Design the fork that holds a lampshade and lets it tip. Origin on the roll axis, at the face of the nylon washer on which the fork turns; z toward the shade.

At the origin it turns on a 7.7 mm spigot and is clamped with 200 N. The shade hangs between two round nylon saddles, 13 mm across, whose outer faces are 60 mm apart, on M4 screws. The corner of its cap sweeps a 60.7 mm radius round those screws and must clear the fork.

The fixed collar under the washer has a lug, 40 degrees wide, between radii 11.3 and 15.5 and z -1 and -3. With the fork in the middle of its roll and the shade's screws along x, the lug is centred on -y. The fork must meet it after at least 120 degrees of roll each way.

The shade weighs 0.23 kg and a hand may push it with 8 N, level with the screws, also when the fork is rolled on its side. The neck turns at 0.64 N m, which limits a push further out. Bright finish, 20,000 a year.

A strip bent to a U does all of this in one piece. It is S355 steel, 1.5 mm thick, stamped flat, bent and chromed.

The legs stand 60 mm apart inside, to suit the saddles. The screw holes are 66 mm from the washer's face, so the inside of the back lies 64.5 mm from the tipping axis and the cap's corner clears it by 3.8 mm. The bends have a 20 mm inside radius. The strip is 22 mm wide at the back and tapers to 13 mm round the saddles.

The worst load comes with the fork on its side: (8 + 2.3) N x 66 mm = 680 N mm. At the back's 8 mm hole, where 14 mm of width is left, that gives at most 130 MPa, well under half the yield.

For the roll stop a 12 mm wide tab is bent down from one edge of the back. It hangs 3.5 mm below the washer's face, 12.2 mm from the axis, and meets the lug after 134 degrees.

The model, in FreeCAD:

```python
"""Yoke. The outside of its back lies on z = 0; the legs rise along z."""

import math

import FreeCAD as App
import Part
from FreeCAD import Vector

PIVOT_D = 4.2  # M4 pivots
NYLON_T = 1
SPIGOT_D = 8
YOKE_T, YOKE_W, YOKE_TIP, YOKE_BEND, YOKE_L = 1.5, 22, 13, 20, 66
TAB_W, TAB_L, TAB_BEND = 12, 3.5, 1.2  # roll stop on the yoke
CAP_R = 29
YOKE_IN = CAP_R + NYLON_T

straight = YOKE_BEND + YOKE_T
height = YOKE_L + YOKE_TIP


def block(half, z, radius):
    """Box from z upwards, its two bottom edges along y rounded."""
    box = Part.makeBox(2 * half, YOKE_W, height, Vector(-half, -YOKE_W / 2, z))
    edges = [
        e for e in box.Edges
        if all(abs(v.Z - z) < 1e-6 for v in e.Vertexes)
        and abs(e.Vertexes[0].X - e.Vertexes[1].X) < 1e-6
    ]
    return box.makeFillet(radius, edges)


inside = block(YOKE_IN, YOKE_T, YOKE_BEND)
band = block(YOKE_IN + YOKE_T, 0, straight).cut(inside)

x = -2 * YOKE_IN
sides = Part.makePolygon([
    Vector(x, -YOKE_TIP / 2, YOKE_L),
    Vector(x, -YOKE_W / 2, straight),
    Vector(x, -YOKE_W / 2, 0),
    Vector(x, YOKE_W / 2, 0),
    Vector(x, YOKE_W / 2, straight),
    Vector(x, YOKE_TIP / 2, YOKE_L),
])
tip = Part.Arc(
    Vector(x, YOKE_TIP / 2, YOKE_L),
    Vector(x, 0, YOKE_L + YOKE_TIP / 2),
    Vector(x, -YOKE_TIP / 2, YOKE_L),
).toShape()
profile = Part.Face(Part.Wire(sides.Edges + [tip])).extrude(Vector(4 * YOKE_IN, 0, 0))
pivots = Part.makeCylinder(PIVOT_D / 2, 4 * YOKE_IN, Vector(x, 0, YOKE_L), Vector(1, 0, 0))
profile = profile.cut(pivots)

# roll stop
edge, top = YOKE_W / 2, YOKE_W / 2 + TAB_BEND
x = -TAB_W / 2


def bend(radius):
    """Quarter arc of the tab's bend, from the back down to the tab."""
    d = radius * math.sqrt(0.5)
    return Part.Arc(
        Vector(x, edge, radius - TAB_BEND),
        Vector(x, edge + d, d - TAB_BEND),
        Vector(x, edge + radius, -TAB_BEND),
    ).toShape()


root = Part.makePolygon([
    Vector(x, edge, YOKE_T),
    Vector(x, edge - 1, YOKE_T),
    Vector(x, edge - 1, 0),
    Vector(x, edge, 0),
])
end = Part.makePolygon([
    Vector(x, top, -TAB_BEND),
    Vector(x, top, -TAB_L),
    Vector(x, top + YOKE_T, -TAB_L),
    Vector(x, top + YOKE_T, -TAB_BEND),
])
outline = Part.Wire(root.Edges + [bend(TAB_BEND)] + end.Edges + [bend(TAB_BEND + YOKE_T)])
tab = Part.Face(outline).extrude(Vector(TAB_W, 0, 0))

spigot = Part.makeCylinder(SPIGOT_D / 2, YOKE_T)

result = band.common(profile).fuse(tab).cut(spigot).removeSplitter()
Part.show(result)
```
